This is the central plate of a small four-rotor drone, made by a circuit-board workshop at 3,000 a year. From its centre, with the nose toward -y, it carries motors at (±68, ±68), each on four M2 holes on a 12 mm circle; M3 spacers at (±21, ±35); M3 board mounts at (±27, ±12); and an M3 post at (0, 43), on which the battery's socket butts up under the plate from y = 45.75, with its leads rising from y = 47.15; a guard hub with a lip of 12.6 mm radius uses two opposite holes under each motor. Two upright leg plates, 2 mm thick, lie on the diagonals with tabs from 27.5 to 40.5 and 62.5 to 70.5 mm out, and a 2 mm end wall has a 19 mm tab at y = -37.4. Ribbon cables pass down at x = ±33.5 near y = 0, a thin antenna lead with a 2.6 mm plug comes up at (-2.5, -29.5), and each motor pulls up with 2.1 N. When the drone is picked up by the guard's rim, the guard lifts one motor pad with up to 11 N, applied 168 mm from the plate's centre.

Everything here mounts on one flat plate, so I rout the plate from 2 mm glass-epoxy, a sheet that a board workshop already cuts, with no mould to pay for. The arms are 20.4 mm wide and end in pads of 12.3 mm radius, inside the guard's lip. At the outer leg slot 16.4 mm is left, and 2.1 N at 33 mm gives 6 MPa. Picking the drone up by the rim asks far more: 11 N at 105 mm gives 105 MPa if one arm takes it all, about a third of the 300 MPa that glass-epoxy usually bears in bending.

Slots are 2.25 mm wide and 0.4 mm longer than their tabs. Reliefs of 0.85 mm radius clear the corners that a round cutter leaves; along the arms they lie in the long sides, so the slot ends stay flat for the tabs. Four short slots at each motor end on the 12 mm circle, and the narrower two centre the motor's own screws within 0.1 mm.

The waist narrows to 61 mm, which lets the ribbons pass. A 12 mm lug at the rear reaches y = 46.8 for the post; it overlaps the battery's socket by 1 mm, as a stop when the plug is pushed in, and clears the leads by 0.35 mm. A U-shaped cut leaves a tongue, and the 9.2 mm slot in it passes the antenna's plug.

The model, in CadQuery:

```python
"""Base plate."""

import cadquery as cq
from math import hypot, sqrt

ROOT2 = sqrt(2)
MOTOR_XY = 68
MOTOR_R = MOTOR_XY * ROOT2
PLATE_T = 2
SLOT_W = PLATE_T + 0.25  # takes the thickest sheet
TAB_PLAY = 0.4  # along a slot
RELIEF_R = 0.85  # in the corners of slots
M2_HOLE, M3_HOLE = 2.2, 3.2
PAD_R, PAD_BLEND = 12.3, 20
ARM_W = 20.4
BASE_END, BASE_END_R = 40.5, 30
WAIST_X, WAIST_R, FLANK_X, FLANK_R = 28, 21, 42, 60
PAD_HOLE, PAD_SLOT = 5, 1  # the slots end on the motor's bolt circle, so that its two screws centre it within 0.1
GUARD_SLOT_W = 2.4
TONGUE_R, TONGUE_CUT, TONGUE_TIP, TONGUE_ROOT = 10.4, 3.5, 10, -24
TONGUE_SLOT_W, TONGUE_SLOT_L, TONGUE_SLOT_Y, TONGUE_SLOT_R = 9.2, 34, -14.2, 3.5
LEG_TABS = [(27.5, 40.5), (62.5, 70.5)]  # from and to, along the arm
LUG_W, LUG_END, LUG_R, POST_Y = 12, 46.8, 2, 43  # at the rear, for the post that carries the battery's socket
SPACER_X, SPACER_Y = 21, 35
WALL_Y = -37.4
WALL_TAB = 19
DAMPER_X = 27
DAMPER_Y = 12
MOTOR_PCD = 12


def corners(x, y):
    return [(-x, -y), (x, -y), (x, y), (-x, y)]


def mirrored(half):
    """The points of an outline's right half, and their mirror images on the way back."""
    return half + [(-x, y) for x, y in reversed(half)]


def relief(x, y, dx, dy):
    """The centre of the relief in an inside corner, toward dx, dy. With dy = 0 it leaves the face across x flat right into the corner."""
    return x + dx * RELIEF_R / hypot(dx, dy), y + dy * RELIEF_R / hypot(dx, dy)


def tab_slot(length, flat_ends=True):
    """With flat ends the reliefs lie in the long sides alone."""
    reliefs = [relief(i * (length + TAB_PLAY) / 2, j * SLOT_W / 2, -i, 0 if flat_ends else -j) for i, j in corners(1, 1)]
    slot = cq.Sketch().rect(length + TAB_PLAY, SLOT_W).push(reliefs).circle(RELIEF_R).reset().clean()
    return cq.Workplane().placeSketch(slot).extrude(PLATE_T)


side = ARM_W / ROOT2
quarter = [(WAIST_X, 0), (FLANK_X, FLANK_X - side), (MOTOR_XY + side / 2, MOTOR_XY - side / 2),
           (MOTOR_XY - side / 2, MOTOR_XY + side / 2), (BASE_END - side, BASE_END)]
half = [(x, -y) for x, y in reversed(quarter[1:])] + quarter
plate = cq.Workplane().polyline(mirrored(half)).close().extrude(PLATE_T)
for (x, y), r in ((quarter[0], WAIST_R), (quarter[1], FLANK_R), (quarter[-1], BASE_END_R)):
    plate = (
        plate.edges("|Z")
        .filter(lambda e: hypot(abs(e.Center().x) - x, abs(e.Center().y) - y) < 0.01)
        .fillet(r)
    )


def pad_meets_arm(edge):
    x, y = abs(edge.Center().x), abs(edge.Center().y)
    return abs(hypot(x - MOTOR_XY, y - MOTOR_XY) - PAD_R) < 0.01 and abs(abs(x - y) - side) < 0.01


pads = cq.Workplane().pushPoints(corners(MOTOR_XY, MOTOR_XY)).circle(PAD_R).extrude(PLATE_T)
plate = plate.union(pads).edges("|Z").filter(pad_meets_arm).fillet(PAD_BLEND)

lug = (
    cq.Workplane()
    .polyline(mirrored([(LUG_W / 2, BASE_END - LUG_R), (LUG_W / 2, LUG_END)]))
    .close()
    .extrude(PLATE_T)
)
plate = (
    plate.union(lug)
    .edges("|Z")
    .filter(lambda e: abs(abs(e.Center().x) - LUG_W / 2) < 0.01 and e.Center().y > BASE_END - 0.01)
    .fillet(LUG_R)
)

# motor mount: four M2 on a 12 mm circle
motor = cq.Workplane(origin=(MOTOR_R, 0, 0))
arm_cuts = motor.circle(PAD_HOLE / 2).extrude(PLATE_T)
for angle, width in ((45, M2_HOLE), (135, GUARD_SLOT_W)):
    arm_cuts = arm_cuts.union(
        cq.Workplane(origin=(MOTOR_R, 0, 0))
        .polarArray((MOTOR_PCD - PAD_SLOT) / 2, angle, 360, 2)
        .slot2D(PAD_SLOT + width, width)
        .extrude(PLATE_T)
    )
for start, end in LEG_TABS:
    arm_cuts = arm_cuts.union(tab_slot(end - start).translate(((start + end) / 2, 0, 0)))
for angle in (45, 135, 225, 315):
    plate = plate.cut(arm_cuts.rotate((0, 0, 0), (0, 0, 1), angle))

plate = (
    plate.pushPoints(corners(SPACER_X, SPACER_Y) + corners(DAMPER_X, DAMPER_Y) + [(0, POST_Y)])
    .circle(M3_HOLE / 2)
    .cutThruAll()
)
plate = plate.cut(tab_slot(WALL_TAB, flat_ends=False).translate((0, WALL_Y, 0)))

# the U-shaped cut
inner, outer = TONGUE_R - TONGUE_CUT / 2, TONGUE_R + TONGUE_CUT / 2
tongue = (
    cq.Workplane()
    .moveTo(outer, TONGUE_ROOT)
    .lineTo(outer, TONGUE_TIP)
    .threePointArc((0, TONGUE_TIP + outer), (-outer, TONGUE_TIP))
    .lineTo(-outer, TONGUE_ROOT)
    .threePointArc((-TONGUE_R, TONGUE_ROOT - TONGUE_CUT / 2), (-inner, TONGUE_ROOT))
    .lineTo(-inner, TONGUE_TIP)
    .threePointArc((0, TONGUE_TIP + inner), (inner, TONGUE_TIP))
    .lineTo(inner, TONGUE_ROOT)
    .threePointArc((TONGUE_R, TONGUE_ROOT - TONGUE_CUT / 2), (outer, TONGUE_ROOT))
    .close()
    .extrude(PLATE_T)
)
tongue_slot = (
    cq.Workplane(origin=(0, TONGUE_SLOT_Y, 0))
    .rect(TONGUE_SLOT_W, TONGUE_SLOT_L)
    .extrude(PLATE_T)
    .edges("|Z")
    .fillet(TONGUE_SLOT_R)
)
plate = plate.cut(tongue).cut(tongue_slot)

result = plate
```
